Between the battery of a small quadcopter and its flat metal frame goes a pad that stops the pack from sliding and keeps it off the screw heads. The pack is 60 mm across the craft, 30 mm along it, weighs up to 95 g and is pressed down by hand with 50 N. Taking the craft's centre on the frame's top as origin, x aft, strap slots 12.4 mm long begin at x = ±13.8, M2 screw heads 3.8 mm across and 2 mm high stand 18 mm out on both axes, two spare 1.8 mm holes lie 10 and 12.75 mm out toward each corner, and a 12 mm hole in the middle must stay open; 1,500 are used a year, outdoors.

Grip and a little give call for rubber, and EPDM stands weather. It comes as adhesive-backed strip, so one stroke of a steel-rule die cuts outline and hole, and it sticks to the frame without fasteners.

The thickness is 3 mm: the screw heads are 2 mm high, which leaves 1 mm between them and the pack. The pad is 27.4 mm square. That ends 0.1 mm short of the strap slots and well inside the screw heads. A 12.6 mm hole keeps the frame's opening free. The corners are cut off, with a 4.2 mm notch in each over the frame's spare holes. The notch ends 9.4 mm from the centre, so it bares the outer hole, but the rubber still covers 0.3 mm of the inner one's edge. To clear both, `PAD_NOTCH_R` must come down to 8.8 mm, which leaves 2.5 mm of rubber between notch and middle hole.

About 470 mm² of rubber remains. Under 50 N it sees about 0.1 MPa, which it takes without trouble.

The model, in CadQuery:

```python
"""Battery pad."""

from math import hypot
import cadquery as cq

PAD_W, PAD_T, PAD_HOLE_D, PAD_CORNER_R, PAD_NOTCH_W, PAD_NOTCH_R, PAD_EDGE_R = 27.4, 3, 12.6, 15.7, 4.2, 9.4, 1


def axis_distance(edge):
    """Distance of an upright edge from the pad's axis."""
    center = edge.Center()
    return hypot(center.x, center.y)


def make_battery_pad():
    """A square with a notch in each cut corner, over the plate's spare holes."""
    corner_cut = (
        cq.Workplane("XY")
        .rect(2 * PAD_CORNER_R, 2 * PAD_CORNER_R)
        .extrude(PAD_T)
        .rotate((0, 0, 0), (0, 0, 1), 45)
    )
    notches = (
        cq.Workplane("XY")
        .polarArray(PAD_NOTCH_R + PAD_CORNER_R / 2, 45, 360, 4)
        .rect(PAD_CORNER_R, PAD_NOTCH_W)
        .extrude(PAD_T)
    )
    return (
        cq.Workplane("XY")
        .rect(PAD_W, PAD_W)
        .extrude(PAD_T)
        .intersect(corner_cut)
        .cut(notches)
        # outer corners
        .edges("|Z")
        .filter(lambda e: axis_distance(e) > PAD_CORNER_R)
        .fillet(PAD_EDGE_R)
        # notch bottoms
        .edges("|Z")
        .filter(lambda e: axis_distance(e) < PAD_NOTCH_R + 1)
        .fillet(PAD_NOTCH_W / 2 - 0.1)
        .faces(">Z")
        .workplane(origin=(0, 0, PAD_T))
        .hole(PAD_HOLE_D)
    )


result = make_battery_pad()
```
